Behind the control panel of a bench oven, the hot chamber's front slopes at 45 degrees. This part covers the slope and closes the way by which hot air from the loading mouth could reach the electronics.

Interfaces, from the slope's lower edge:
- The slope rises 26 mm and runs back 26 mm; it is 244 wide and reaches about 200 °C.
- At its upper edge stands the square front face of the roof's insulation, 12 mm high.
- Level with its lower edge lies a painted steel shelf, which begins 1.5 mm in front of it and runs forward. That gap must be covered.
- Side insulation stands 123.6 mm to either side of the centre.

Low-voltage wires good for 180 °C rest on the outer face. The part is fixed to the slope before the cover goes on, and must need no trimming. Yearly need: 3,000.

The joints decide the shape. Both neighbours meet the slope at 45 degrees, one upright and one level, so a plain square-edged strip would leave a wedge open at each end.

I take foil-faced ceramic fibre board, 12 mm thick like the board it meets. The inner face is 36.8 mm wide, the length of the slope (26 x √2). Along both edges a 45 degree bevel, 8.5 mm deep, widens the strip to 53.7 mm. Each bevel is 12 mm long on its face. The upper one therefore covers the roof board's front exactly. The lower one lies level and reaches 12 mm forward, across the 1.5 mm gap and 10.5 mm onto the shelf.

The length is 247.2 mm, to fit between the side boards. There are no holes, since nothing passes through the slope. Bevelling and routing from stock board suit 3,000 a year and need no mould.

CAD program (OpenSCAD, mm):

```openscad
// Front insulation, drawn flat and upside down: its outer face lies on z = 0, with its middle at the origin. Its top face lies on the chamber's slope. One bevel butts on the roof's board; the other lies on the painted shelf, and shuts the electronics off from the mouth.

$fn = 96;

STEEL = 1.0;
STAINLESS = 0.8;
SEAM_Z = 75;
CHAMBER_HALF = 122;
WALL_X = CHAMBER_HALF + STAINLESS;
MOUTH_Y = 19.5;
ROOF_Z = 102;
EAVE_Z = SEAM_Z + STEEL;
KNEE_Y = MOUTH_Y + ROOF_Z - EAVE_Z;
LAGGING = 12;
MITRE = LAGGING * sin(45);
LAGGING_X = WALL_X + STAINLESS;

module board() {
    half = norm([KNEE_Y - MOUTH_Y, ROOF_Z - EAVE_Z]) / 2 + MITRE;

    rotate([90, 0, 90])
        linear_extrude(height = 2 * LAGGING_X, center = true)
            polygon([
                [-half, 0],
                [half, 0],
                [half, LAGGING - MITRE],
                [half - MITRE, LAGGING],
                [-half + MITRE, LAGGING],
                [-half, LAGGING - MITRE]
            ]);
}

board();
```
